- Empties one microplate well through its tip, which rests on the well's flat floor.
- Well: 6.6 mm across, 10.85 mm deep. At most 5 µl may stay behind.
- Upper end: a 1.25 mm hole, 8.35 mm long, from the manifold's lower face up to a suction gallery of 3.3 mm. The end may not block the gallery.
- That lower face must stay at least 1 mm above the well's rim while the tip is on the floor.
- Load: eight needles share a spring force of 4 N, so 0.5 N each, along the axis.
- Medium: salt buffer and serum residues under vacuum.
- Yearly need: 3,200, eight to a machine.

A square-cut tube would seal itself against the flat floor, so the tip is mitred by 6°. Across 1.2 mm that opens one side by 0.13 mm. Over the well's 34.2 mm² such a layer is 4.3 µl, inside the 5 µl allowed; a steeper cut would leave more.

The length is 8.35 mm in the hole plus 12.65 mm below it, 21 mm in all. That puts the manifold 1.8 mm above the rim and ends the tube flush with the gallery.

The wall is only 0.2 mm, which gives a 0.8 mm bore for residues to pass; 0.5 N is a small load for it. The tube is hard-drawn 316 stainless steel against salt, sawn, tumbled and passivated.

The part in CadQuery (millimetres):

```python
"""Suction needle, drawn upside down: z = 0 is its upper end, at the gallery, and the mitred tip is at z = 21."""

import math
import cadquery as cq

SUCK = (1.5, 10, 21, 9)
WASH_NEEDLE_D = 1.2
SUCK_WALL = 0.2
SUCK_MITRE = 6


def tube(d, wall, length):
    return cq.Workplane("XY").circle(d / 2).circle(d / 2 - wall).extrude(length)


d, length, rise = WASH_NEEDLE_D, SUCK[2], WASH_NEEDLE_D * math.tan(math.radians(SUCK_MITRE))
mitre = (
    cq.Workplane("XZ")
    .polyline([(-d, length - 1.5 * rise), (d, length + rise / 2), (-d, length + rise / 2)])
    .close()
    .extrude(d, both=True)
)
needle = tube(d, SUCK_WALL, length).cut(mitre)

result = needle
```
